- A gas-flow sensor has to be mounted gas-tight in the side of a pipe.
- Pipe: 304 stainless steel, 32 mm outside, 2 mm wall, with a 12 mm hole drilled square to its axis.
- Datum: the outermost line of the pipe at that hole.
- Sensor: G1/8 thread 7 mm long, 17 mm hexagon, and a 5 mm probe that reaches 20 mm below its seat. The probe's tip belongs 8 mm inside the datum.
- Argon with traces of metal fume, up to about 0.1 bar. The joint is permanent, but the sensor is replaceable.
- 60 a year.

Two millimetres of pipe wall can't hold a G1/8 thread, so the thread needs a body of its own. It is turned from 304 bar, like the pipe, and TIG-welded on.

The sensor's probe settles the height: 20 mm of reach less 8 mm of depth makes 12 mm. That leaves room for 10 mm of thread, with an 8.8 mm bore on through for the probe. The top is 18 mm across, 1 mm more than the sensor's hexagon measures over its flats.

Below, a spigot of 11.9 mm diameter and 3 mm length drops into the pipe's hole and centres the boss for welding. The flat shoulder touches the round pipe only along its crown. The gap opens to 2.8 mm at the sides, and the weld fills it.

CAD program (FreeCAD, mm):

```python
"""Sensor boss. Its shoulder, z = 0, rests on the pipe."""

import FreeCAD as App
import Part
from FreeCAD import Vector

Z = Vector(0, 0, 1)


def length_of(ends):
    return ends[1] - ends[0]


G18 = (9.73, 0.907)
FLOW_BOSS = 12
FLOW_SEAT = 12


def core_drill(d, pitch):
    return round(d - pitch + 0.01, 1)


def ported(size, point, way, length, wall):
    """A port that is drilled through a wall and tapped for a length."""
    thread = Part.makeCylinder(size[0] / 2, length, point, way)
    core = Part.makeCylinder(core_drill(*size) / 2, wall, point, way)
    return thread.fuse(core)


def disc(d, z):
    """A cylinder on the z axis."""
    return Part.makeCylinder(d / 2, length_of(z), Vector(0, 0, z[0]))


part = disc(18, (0, FLOW_BOSS))
part = part.fuse(disc(FLOW_SEAT - 0.1, (-3, 0)))
part = part.cut(ported(G18, Z * FLOW_BOSS, -Z, 10, FLOW_BOSS + 3))

result = part.removeSplitter()
Part.show(result)
```
